Closes the rear of a robot's elbow motor, carries its rotor and holds its electronics. Depths run forward from the rear face.

- Housing: 60 diameter, ends at depth 6.5, bore 50.06, four M2.5 threads on a 55 circle.
- Rotor bearings: two of 8 × 16 × 5, depth 11.5 to 21.5. The rotor's hub, 26 across, ends at 11.5.
- A 3 mm shaft turns on the axis.
- Windings reach back to depth 9.5, between diameters 36.5 and 45.3.
- Encoder case: 17.4 × 9.6, round-ended, one end centred on the axis, depth 7.0 to 9.7. Its two wheels stand out of it to depth 6.6.
- Circuit board: 39 diameter with a flat 15 from the axis, underside at depth 5.0, two M2 screws on a 32 circle. It needs cooling and 1.8 mm of free height below its middle, or 1.6 over the encoder's wheels.
- Three 1.7 mm motor leads pass forward to back beside the flat.
- The whole unit turns past a wall 0.6 mm behind the rear face. The board's cable comes through a 26 mm hole in the wall, on the axis.
- 200 a year.

The wall 0.6 mm behind settles the rear face. An M2.5 button head is 1.4 high and would strike it, so the rim has four notches, 6 wide and 1.6 deep, that sink the heads.

The bell is turned from 6061 bar in two chuckings and drilled in a jig. The notches, the cable slots and the encoder's pocket are then milled. In front, a 7.97 spigot, 9.8 long, carries the bearings, and a 50.0 pilot centres the bell in the housing.

Behind, a land at depth 5.3 leaves 0.3 for a thermal pad under the board's rim, so its heat goes into the aluminium. Inside the land, a 26 mm recess, 7 deep, clears the parts below the board. The encoder's pocket leaves a 1 mm floor. The leads share one 4 mm hole. Two cable slots, 6 × 4, in the rim and two dowel holes are as in the same bell for other joints; the elbow has no cables or dowels there, so they may be left out.

CAD program (CadQuery, mm):

```python
"""Elbow end bell. Its rear face lies on z = -56, and z runs forward."""

import cadquery as cq

D, LENGTH = 60, 56
MOTOR = (50, 35, 26)
LEAD_HOLE = 4
BOND = 0.06  # play of a bonded seat
BELL_FLOOR, BELL_STEP, BOARD_SEAT = 8.5, 6.5, 5  # from the rear face
BELL_RECESS, INSULATOR = (26, 7), 0.3  # room for the parts under the driver board: across, and from the rear face; the pad under its rim
REAR_SCREW = 2.5
HEAD_NOTCH = (6, 1.6)  # width and depth; the bell turns past a wall, so its screws' heads are sunk
REAR_DOWEL = (2.5, 14)
CABLE_SLOT = (6, 4)  # width and depth of two slots in the end bell's rim
VERNIER_SPAN = 7.8
VERNIER_WIDTH = 9.6
VERNIER_DEPTHS = (7, 9.7)
ROTOR_BEARING = (8, 16, 5)  # 688
DRIVER_CIRCLE = 32
CLEARANCE = {2: 2.4, 2.5: 2.9, 3: 3.4, 4: 4.5}

rear_circle = (D + MOTOR[0]) / 2
lead_radius = min((MOTOR[0] + MOTOR[1]) / 4 - 0.5, MOTOR[0] / 2 - 3.5)


def bell_profile():
    """The rotor runs on its spigot; the encoder's gearbox and the driver board lie in its back."""
    rear, end, r, pilot = BELL_FLOOR + 3 - LENGTH, -LENGTH, (ROTOR_BEARING[0] - BOND / 2) / 2, MOTOR[0] / 2
    tip, land, recess = rear + 2 * ROTOR_BEARING[2] - 0.2, end + BOARD_SEAT + INSULATOR, BELL_RECESS[0] / 2
    return [
        (2, tip), (r - 0.3, tip), (r, tip - 0.3), (r, rear),
        (5.2, rear), (5.2, rear - 0.8), (13.6, rear - 0.8), (13.6, end + BELL_FLOOR),
        (pilot - 0.4, end + BELL_FLOOR), (pilot, end + BELL_FLOOR - 0.4),
        (pilot, end + BELL_STEP), (D / 2, end + BELL_STEP), (D / 2, end + 0.4), (D / 2 - 0.4, end),
        (pilot, end), (pilot, land), (recess, land),
        (recess, end + BELL_RECESS[1]), (2, end + BELL_RECESS[1]),
    ]


bell = cq.Workplane("XZ").polyline(bell_profile()).close().revolve(360, (0, 0), (0, 1))

bell = (
    bell.copyWorkplane(cq.Workplane("XY"))
    .polarArray(rear_circle / 2, 45, 360, 4)
    .hole(CLEARANCE[REAR_SCREW])
    .polarArray(rear_circle / 2, 0, 360, 2)
    .hole(REAR_DOWEL[0] + 0.03)
    .polarArray(DRIVER_CIRCLE / 2, 90, 360, 2)
    .hole(2)  # M2
    .pushPoints([(-lead_radius, 0)])
    .hole(LEAD_HOLE)  # the motor's three leads
)

rear_face = cq.Workplane("XY", origin=(0, 0, -LENGTH))
vernier_width = VERNIER_WIDTH + BOND
vernier = (
    rear_face.center(-VERNIER_SPAN / 2, 0)
    .slot2D(VERNIER_SPAN + vernier_width, vernier_width)
    .extrude(VERNIER_DEPTHS[1])
)
cable_slots = cq.Workplane("XY", origin=(0, 0, -LENGTH)).rect(CABLE_SLOT[0], D + 2).extrude(CABLE_SLOT[1])
head_notches = (
    cq.Workplane("XY", origin=(0, 0, -LENGTH))
    .polarArray(rear_circle / 2, 45, 360, 4)
    .rect(2 * HEAD_NOTCH[0], HEAD_NOTCH[0])
    .extrude(HEAD_NOTCH[1])
)

result = bell.cut(vernier).cut(cable_slots).cut(head_notches)
```
